- Drives a toothed belt from an outrunner motor in a powered ankle.
- Datum: the flat end of the motor's rotor; distances run away from the motor.
- Rotor: centring hole 12 mm across and 2 mm deep, four M3 threads on a 25 mm circle.
- Belt: round teeth, 3 mm pitch, 85 teeth, 15 mm wide, lying from 2.1 to 17.1 mm.
- Driven pulley: 60 teeth, 65.3 mm away, adjustable by 0.6 mm each way. It has a flange only on the side away from the motor.
- The belt is pushed on from the free end.
- Load: 2.44 Nm at peak, up to 1,890 rpm, reversing.
- 10 a year.

Belt length and centre distance settle the tooth count: 19 teeth fit at the nominal distance and leave the adjustment free both ways. The pitch radius is 9.07 mm, so the belt pulls 2.44 / 0.00907 = 269 N.

The pulley guides the belt on the far side, so this piece needs a flange only at the motor. The flange is 34 mm across and 2 mm thick, and also takes the four screws. Their heads reach in under the belt's edge, so they are countersunk flush. A 1.5 mm pilot centres the pinion in the rotor.

It is turned from 7075-T6. The round tooth form lets each groove be drilled 2 mm wide and then eased at its mouth, without a special cutter. Hard anodising resists the belt's wear. The 8 mm bore leaves 3.4 mm under the grooves, and a 1.5 mm taper at the free end leads the belt on.

The model, in CadQuery:

```python
"""Motor pinion. The flat end of the rotor is at z = 28, and away from the motor is toward -z."""

import math
import cadquery as cq

SMALL_LEAD_IN = 0.3
SLIP = 0.03
CLEAR = {2: 2.4, 2.5: 2.9, 3: 3.4, 4: 4.5, 5: 5.5, 6: 6.6, 8: 9}
BELT_PITCH = 3
BELT_LAND = 0.38
GROOVE_D, GROOVE_SINK, MOUTH_D, MOUTH_SINK = 2, 0.25, 4.4, 0.4
PINION_TEETH = 19
PINION_IN, PINION_NOSE, PINION_FLANGE_D, PINION_FLANGE, PINION_BORE, PINION_PILOT_D, PINION_PILOT = 9.4, 1.5, 34, 2, 8, 12, 1.5
DRUM_FACE = 55
MOTOR_H = 27
BELL_PCD = 25
MOTOR_FACE = DRUM_FACE


def polar(r, degrees, about=(0, 0)):
    return (about[0] + r * math.cos(math.radians(degrees)), about[1] + r * math.sin(math.radians(degrees)))


def ring_of(d, start=45, count=4):
    return [polar(d / 2, start + k * 360 / count) for k in range(count)]


def pitch_radius(teeth):
    return teeth * BELT_PITCH / (2 * math.pi)


def rod(point, d, z0, z1):
    return cq.Workplane("XY", origin=(*point, z0)).circle(d / 2).extrude(z1 - z0)


def countersunk(body, points, m, z):
    """Holes for ISO 10642 screws whose heads lie flush in the face at z, which looks toward -z."""
    return (
        body.copyWorkplane(cq.Workplane("YX", origin=(0, 0, z)))
        .pushPoints(points)
        .cskHole(CLEAR[m], 2.24 * m, 90)
    )


def grooves(teeth):
    return ring_of(2 * (pitch_radius(teeth) - BELT_LAND - GROOVE_SINK), 0, teeth)


def belt_teeth(body, teeth, z0, z1):
    """Grooves for the round-tooth 3 mm belt, with eased mouths."""
    for point in grooves(teeth):
        body = body.cut(rod(point, GROOVE_D, z0, z1))
    for point in ring_of(2 * (pitch_radius(teeth) - BELT_LAND - MOUTH_SINK) + MOUTH_D, 0, teeth):
        body = body.cut(rod(point, MOUTH_D, z0, z1))
    return body


def pinion_pilot():
    face, pilot = MOTOR_FACE - MOTOR_H, (PINION_PILOT_D - SLIP) / 2
    return [(pilot - SMALL_LEAD_IN, face + PINION_PILOT), (pilot, face + PINION_PILOT - SMALL_LEAD_IN), (pilot, face)]


face = MOTOR_FACE - MOTOR_H
tip, flange = pitch_radius(PINION_TEETH) - BELT_LAND, face - PINION_FLANGE
pinion = (
    cq.Workplane("XZ")
    .polyline([
        (PINION_BORE / 2, PINION_IN),
        (tip - PINION_NOSE, PINION_IN),
        (tip, PINION_IN + PINION_NOSE),
        (tip, flange),
        (PINION_FLANGE_D / 2, flange),
        (PINION_FLANGE_D / 2, face),
        *pinion_pilot()[::-1],
        (PINION_BORE / 2, face + PINION_PILOT),
    ])
    .close()
    .revolve(360, (0, 0, 0), (0, 1, 0))
)
pinion = belt_teeth(pinion, PINION_TEETH, PINION_IN, flange)
pinion = countersunk(pinion, ring_of(BELL_PCD), 3, flange)

result = pinion
```
